- One small plate under a toy quadcopter does three jobs: it keeps the slide switch in its pocket, keeps the battery door's hinge pins in their notches, and stops the open door at 120°.
- Datum: centreline x = 0; hinge axis y = 0, counting aft; belly face z = 0, counting down.
- Mounting face: 39 mm wide, rear edge at y 8.6.
- Hinge pins: Ø2.6, axis 1.4 above the belly, in open notches from x 16.5 to 18.2 on both sides. The door's knuckle, radius 1.4, turns between them across 33 mm.
- Switch: body 8.6 × 3.7, flush with the belly, centred at y 5.6. Its 1.5 mm square slider stands 4 mm down and moves 2 mm along x.
- Screw pilots: Ø1.1, 5.9 deep, at x ±14, y 6.0; screws 1.4 × 8.
- Worked by a child's fingertip. 100,000 a year.

All three jobs lie side by side on the belly, so one flat ABS moulding covers them. It is 2.8 mm thick, which leaves 5.2 mm of each 8 mm screw in the body.

Two fingers, 3 mm wide and 4.5 mm long, reach forward past the hinge axis and close the pin notches. Between them the plate is cut back to leave the door's knuckle free. Its front edge is bevelled to the door's 120° position, so the open door lies flat on a face instead of levering on a corner.

The slider's window is 4.5 × 2.1 mm. It gives the 2 mm of travel some play, yet is too small for the switch body to pass.

Through the full thickness only 1.2 mm of slider would show. A trough 0.8 mm deep across the plate brings that to 2 mm, enough for a fingertip. The trough's sides slope at 45°, and every opening pulls straight from a two-part mould.

The model, in CadQuery:

```python
"""Switch plate. Here the hinge axis lies at y = 22 and the belly face at z = -20.6, and z counts up."""

import cadquery as cq

CLEAR = 1.6
BELLY_Z, PLINTH_W, PLINTH_REAR = -20.6, 39, 30.6
BAY_W = 33
HINGE_Y = 22
KNUCKLE_R = 1.4
DOOR_SWING = 120
HINGE_Z = BELLY_Z + KNUCKLE_R
SWITCH_Y = 27.6
SLIDER = 1.5
SWITCH_TRAVEL = 2
PLATE_T, PLATE_FRONT, PLATE_SCREW, PLATE_FINGER, DISH_W, DISH_T = 2.8, 24.9, (14, 28), 4.5, 12, 2

plate = (
    cq.Workplane("XY", origin=(0, 0, BELLY_Z - PLATE_T))
    .polyline([
        (-PLINTH_W / 2, PLINTH_REAR),
        (-PLINTH_W / 2, PLATE_FRONT - PLATE_FINGER),
        (-BAY_W / 2, PLATE_FRONT - PLATE_FINGER),
        (-BAY_W / 2, PLATE_FRONT),
        (BAY_W / 2, PLATE_FRONT),
        (BAY_W / 2, PLATE_FRONT - PLATE_FINGER),
        (PLINTH_W / 2, PLATE_FRONT - PLATE_FINGER),
        (PLINTH_W / 2, PLINTH_REAR),
    ])
    .close()
    .extrude(PLATE_T)
    .edges("|Z and >Y").fillet(3)
    .edges("|Z and <Y").fillet(0.6)
    .pushPoints([(0, SWITCH_Y)])
    .rect(SLIDER + SWITCH_TRAVEL + 1, SLIDER + 0.6)
    .cutBlind(PLATE_T)
    .pushPoints([(-PLATE_SCREW[0], PLATE_SCREW[1]), PLATE_SCREW])
    .circle(CLEAR / 2)
    .cutBlind(PLATE_T)
)

# the bevel on which the open door lies
door = (
    cq.Workplane("XY")
    .box(BAY_W, 2 * PLATE_T + 2 * KNUCKLE_R, 2 * KNUCKLE_R, centered=(True, False, True))
    .rotate((0, 0, 0), (1, 0, 0), DOOR_SWING - 180)
    .translate((0, HINGE_Y, HINGE_Z))
)

# room for a fingertip
dish_depth = PLATE_T - DISH_T
dish = (
    cq.Workplane("XZ", origin=(0, SWITCH_Y, 0))
    .polyline([
        (-DISH_W / 2, BELLY_Z - DISH_T),
        (DISH_W / 2, BELLY_Z - DISH_T),
        (DISH_W / 2 + dish_depth, BELLY_Z - PLATE_T),
        (-DISH_W / 2 - dish_depth, BELLY_Z - PLATE_T),
    ])
    .close()
    .extrude(PLINTH_W / 2, both=True)
)

result = plate.cut(door).cut(dish)
```
